Inside a wall box, a removable crosspiece separates two rooms, and this seal fills the gap between each of its ends and the box's side wall. From the lower corner of the crosspiece's end, the area to close is 13.5 mm wide and 15.6 mm high, up to the top of the lips that press the lids' gaskets; the gap is 1.3 to 1.6 mm. The crosspiece is slid 9 mm sideways and lifted out for service, so the seal has to travel with it and rub along the wall without tearing off. It sees -25 to 60 °C and, through the 1 mm slit between the two lids, the water jets of an IP55 test; at two per box, that makes 40,000 a year.

A rigid crosspiece can't both seal against two walls and lift out, so something soft has to take up the gap. I use a pad of self-adhesive closed-cell foam, 2 mm thick; open cells would let water soak through. In a gap of 1.3 to 1.6 mm it is squeezed by 20 to 35%, enough to close it and little enough for the crosspiece to slide out by hand. Whether it also keeps out a jet, at 20% above all, is still to be tested on a closed box.

The pad is 13.5 x 15.6 mm and covers the whole end, up to the top of the lips. If it stopped lower, water could pass beside the lids' gaskets at the corner. Its corners are rounded 0.5 mm.

It sticks to the crosspiece, not to the wall, so it comes out with it and can be replaced on the bench. One stroke of a steel-rule die cuts it.

CAD program (FreeCAD, mm):

```python
"""Bridge seal: the pad on each end of the crosspiece (the bridge).

The lower corner of the crosspiece's end is at x = 289.5, y = 130, not at the origin;
x runs across the end, y up it, and z through the pad's thickness.
"""

import FreeCAD as App
import Part
from FreeCAD import Vector

LAND = 145.6
STEEL = 1.5
SHELF = 128.5
BRIDGE = (289.5, 303)
BRIDGE_SEAL = 2

x0, x1 = BRIDGE
y0, y1 = SHELF + STEEL, LAND

pad = Part.makeBox(x1 - x0, y1 - y0, BRIDGE_SEAL, Vector(x0, y0, 0))
upright = [e for e in pad.Edges if e.BoundBox.ZLength > BRIDGE_SEAL / 2]
result = pad.makeFillet(0.5, upright)

Part.show(result)
```
